- Two of these hold up the rear of a soft plastic cover on a small quadcopter, so 6,000 a year are needed.
- Datum: the foot's centre, on a 3.2 mm plate with a 2.6 mm hole on the axis.
- The cover's ear rests on top, 15 mm up. It is 3 mm thick, with a 2.6 mm hole on the same axis and a 4.8 mm round pad underneath.
- Stock M2.5 x 8 button screws are used at both ends; the upper head sinks 0.3 mm into the ear. The lower screw is set in medium threadlocker, the upper one is left dry.
- A circuit board comes within 3.9 mm of the axis.
- In a hard landing the cover pushes sideways with 3.3 N, at mid-ear, 16.5 mm up.
- The cover comes off for service many times. Outdoor use, dry.

Repeated service means the threads matter more than the load. The post is turned from 4 mm 7075-T6 aluminium bar, which fits under the 4.8 mm pad and keeps 1.9 mm from the board. An M2.5 thread leaves a wall of only 0.75 mm, hence the strong alloy.

The lower screw enters 8 - 3.2 = 4.8 mm. The upper one enters 8 - 2.7 = 5.3 mm, as its head sinks into the ear. Each end is tapped 7 mm deep, so neither screw runs out of thread before it clamps. The 2.05 mm tapping bore goes right through. The post is round, with no flats to hold it by, so the threadlocker on the lower screw is what keeps it from unscrewing off the plate when the upper screw is undone.

Sideways, 3.3 N x 16.5 mm on the threaded section's 5.3 mm³ gives about 10 MPa, which is little for this alloy. The end edges have 0.2 mm chamfers. Anodising protects the surface outdoors.

The model, in build123d:

```python
"""Post."""

from build123d import *

UP = (Align.CENTER, Align.CENTER, Align.MIN)
BUTTON_M25 = (2.5, 4.7, 1.4, 1.5)  # ISO 7380
M25_PITCH = 0.45
POST_D, POST_L, POST_CHAMFER = 4, 15, 0.2
POST_THREAD_L = 7


def sleeve(outside, bore, length, edge):
    with BuildPart() as part:
        Cylinder(outside / 2, length, align=UP)
        chamfer(part.edges().filter_by(GeomType.CIRCLE), edge)
        Hole(bore / 2)
    return part.part


core = BUTTON_M25[0] - M25_PITCH
with BuildPart() as post:
    add(sleeve(POST_D, core, POST_L, POST_CHAMFER))
    with Locations((0, 0, POST_THREAD_L / 2), (0, 0, POST_L - POST_THREAD_L / 2)):
        Cylinder(BUTTON_M25[0] / 2, POST_THREAD_L, mode=Mode.SUBTRACT)

result = post.part
```
